Two of these hold the upper wing of a small wooden toy biplane above the lower one, and children fit them with a screwdriver and no glue. Each wing is a 2.5 mm plate with a slot of 10.05 x 2.55 mm for the strut, long side fore and aft, one straight above the other; the chord there is about 22 mm, and the gap between the wings may be 18 to 30 mm, with room for two thin leads to be looped in it. Each strut takes up to 8 N downward from a hand on the wing and 0.6 N upward when the plane is lifted by it, the kit's joint screws are 2.3 x 6 mm with 4.6 mm heads, and 40,000 struts are needed a year.

The slots call for a flat piece with a tongue at each end, so the strut is laser-cut from 2.5 mm plywood. Its body is 20.5 mm long and 21.5 mm high. Almost the whole chord rests on its shoulders, which keeps the wing from tipping fore and aft.

Each tab is 10 mm wide and 2.3 mm long. It stops 0.2 mm under the wing's far face, so a screw head there draws the wing down on to the shoulders.

The screw goes into the plate's edge, where a drilled hole would need a second operation. A notch 1.8 mm wide does the job in the same laser cut: the 2.3 mm thread bites 0.25 mm into each side. The screw's tip reaches 3.5 mm past the shoulder and the notch 4 mm, so the screw never bottoms. Both ends are alike, so the strut can't be fitted upside down.

The model, in CadQuery:

```python
"""Strut."""

import cadquery as cq

PLY = 2.5
TAB = 10
TAB_SHORT = 0.2  # for each plate: a tab ends under the far face even in thin sheet, so the screw's head draws the joint tight
NOTCH_W, NOTCH_L = 1.8, 6.5  # the screw cuts its thread in this notch in the tab
STRUT_L = 20.5
STRUT_H = 21.5

# A tab rises from the shoulder at each end through one plate.
tabs = cq.Workplane("XY").box(TAB, STRUT_H + 2 * (PLY - TAB_SHORT), PLY)

notch_y = STRUT_H / 2 + PLY - NOTCH_L / 2
notches = (
    cq.Workplane("XY")
    .pushPoints([(0, notch_y), (0, -notch_y)])
    .rect(NOTCH_W, NOTCH_L)
    .extrude(PLY, both=True)
)

strut = cq.Workplane("XY").box(STRUT_L, STRUT_H, PLY).union(tabs).cut(notches)

result = strut
```
